In a blind-mate coolant socket, this fixed centre piece is what the sliding sleeve shuts against. Distances run back from its front face. The sleeve's 7.24 mm bore must seal on it over the first 4 mm, and an inner lip of 6.6 mm bore stops against it there. At 36 mm stands a web, 4 mm thick, with a 2.5 mm reamed centre hole to hold the piece. Six 2.5 mm coolant holes lie round that hole on a 6.6 mm circle and must stay clear. At least 22 mm² must remain open through the lip when the sleeve is pushed back. At 20.7 bar the sleeve pushes with 140 N, and the liquid adds 83 N on the head. A year's need is 84,000.

Two clearances fix the shank. It must leave 22 mm² inside the 6.6 mm lip, and it must not cover the coolant holes, which begin 2.05 mm from the centre. A 3.4 mm shank leaves 25 mm²; at 4 mm it would be under 22.

The head is 7.14 mm, to slide in the 7.24 mm bore, and 4 mm long, with a groove for a 4.5 x 1.5 mm O-ring squeezed by 12%. Its back edge overhangs the lip by 0.27 mm all round and stops the sleeve. A short cone behind it guides the flow.

At this number cold heading is tempting, but the head and cone hold 185 mm³, which is 20 mm of 3.4 mm wire. That is 6 wire diameters, and two blows upset only about 4.5. So I turn the whole piece from 8 mm 316 bar on a sliding-head lathe, which supports the thin shank. The foot steps down to 2.5 mm, passes through the web and is riveted over to 3.8 mm, still clear of the holes. Pulled with 223 N, the foot sees 45 MPa.

The model, in CadQuery:

```python
"""Valve stem. Its front face lies at z = 21, and the foot points to -z."""

import cadquery as cq

RING_GROOVE_W = 2
HEAD_D = 7.14
ENGAGEMENT = 29.4
STROKE = 10.4
SOCKET_L = 40
SOCKET_END = -19  # back of the web
VALVE_FACE = SOCKET_L - ENGAGEMENT + STROKE
HEAD_L = 4
HEAD_GROOVE = 4.6
SLEEVE_LIP = 6.6
STEM_D, STEM_FOOT, RIVET_D, RIVET_H = 3.4, 2.5, 3.8, 1  # the stem's foot is riveted into a reamed hole
SPRING_L = 30
SPRING_TOP = VALVE_FACE - HEAD_L - 1
SPRING_FOOT = SPRING_TOP - SPRING_L
WEB_TOP = SPRING_FOOT - 1


def land(d, low, high, below=0.3, above=0.3):
    """A diameter with a chamfer at each end; a negative chamfer opens a bore."""
    return list(dict.fromkeys([(d - 2 * below, low), (d, low + abs(below)), (d, high - abs(above)), (d - 2 * above, high)]))


def groove(d, root, middle, width=RING_GROOVE_W):
    return [(d, middle - width / 2), (root, middle - width / 2), (root, middle + width / 2), (d, middle + width / 2)]


def valve_head(face):
    """The flat-faced head, with its O-ring groove."""
    return [(HEAD_D, face - HEAD_L), *groove(HEAD_D, HEAD_GROOVE, face - HEAD_L / 2), (HEAD_D, face - 0.2), (HEAD_D - 0.4, face)]


STEM_RIVET = land(RIVET_D, SOCKET_END - RIVET_H, SOCKET_END, 0.4, 0) + [(STEM_FOOT, SOCKET_END)]
STEM_SHANK = [(STEM_FOOT, WEB_TOP), (STEM_D, WEB_TOP), (STEM_D, VALVE_FACE - HEAD_L - 1.4), (SLEEVE_LIP - 0.6, VALVE_FACE - HEAD_L)]


def section(outline):
    """The half section between an outline and the z axis."""
    points = [(0, outline[-1][1]), (0, outline[0][1]), *((d / 2, z) for d, z in outline)]
    return cq.Workplane("XZ").polyline(points).close()


outside = STEM_RIVET + STEM_SHANK + valve_head(VALVE_FACE)

result = section(outside).revolve(360, (0, 0, 0), (0, 1, 0))
```
